- Touch plate at the back of a mobile robot, through which a floor dock charges its battery: 29.4 V, 10 A.
- Two of them lie level, one above the other, 20 mm between centres, in a plastic block 128 mm wide. The seat is 7 mm below the block's face, and the plate must stand proud of that face.
- The dock's sprung pin is 8 mm wide. It may land up to 40 mm to either side of the middle and 2 mm high or low.
- From behind, M4 screws reach the seat 30 mm either side of the middle, and the lead's M4 ring lug at the middle.
- Thousands of dockings, wiping contact, indoor air.
- 400 a year.

Landing tolerance sets the face. A pin 8 mm wide that wanders 40 mm either way needs 88 mm; I make the plate 96 mm long. Its 14 mm height covers the pin's 12 mm of spread and still leaves a 6 mm gap to the other pole.

Current decides nothing here: 10 A through 14 × 8 mm is 0.09 A/mm². The thickness of 8 mm comes from the seat, since it puts the face 1 mm proud of the block. It also gives each M4 thread two diameters of length.

I mill it from free-cutting brass, which taps cleanly, and nickel plate it so the face doesn't tarnish. The three threads go right through, and the pin is wide enough to bridge a 4 mm hole. The ends have 4 mm corner radii that a cutter leaves easily.

The part in FreeCAD (millimetres):

```python
"""Charge contact."""

import FreeCAD as App
import Part
from FreeCAD import Vector


def two(x, y, centre=(0, 0)):
    return [(centre[0] + i * x, centre[1] + i * y) for i in (-1, 1)]


CONTACT_SIZE = (96, 14, 8)
CONTACT_R = 4
CONTACT_HOLES = two(30, 0)
CONTACT_TAPS = [*CONTACT_HOLES, (0, 0)]


def circles(points, diameter, height):
    return [Part.makeCylinder(diameter / 2, height, Vector(x, y, 0)) for x, y in points]


length, width, height = CONTACT_SIZE
contact = Part.makeBox(length, width, height, Vector(-length / 2, -width / 2, 0))
corners = [
    e for e in contact.Edges
    if e.BoundBox.ZLength > height / 2
]
contact = contact.makeFillet(CONTACT_R, corners)
contact = contact.cut(circles(CONTACT_TAPS, 4, height))

result = contact
Part.show(result)
```
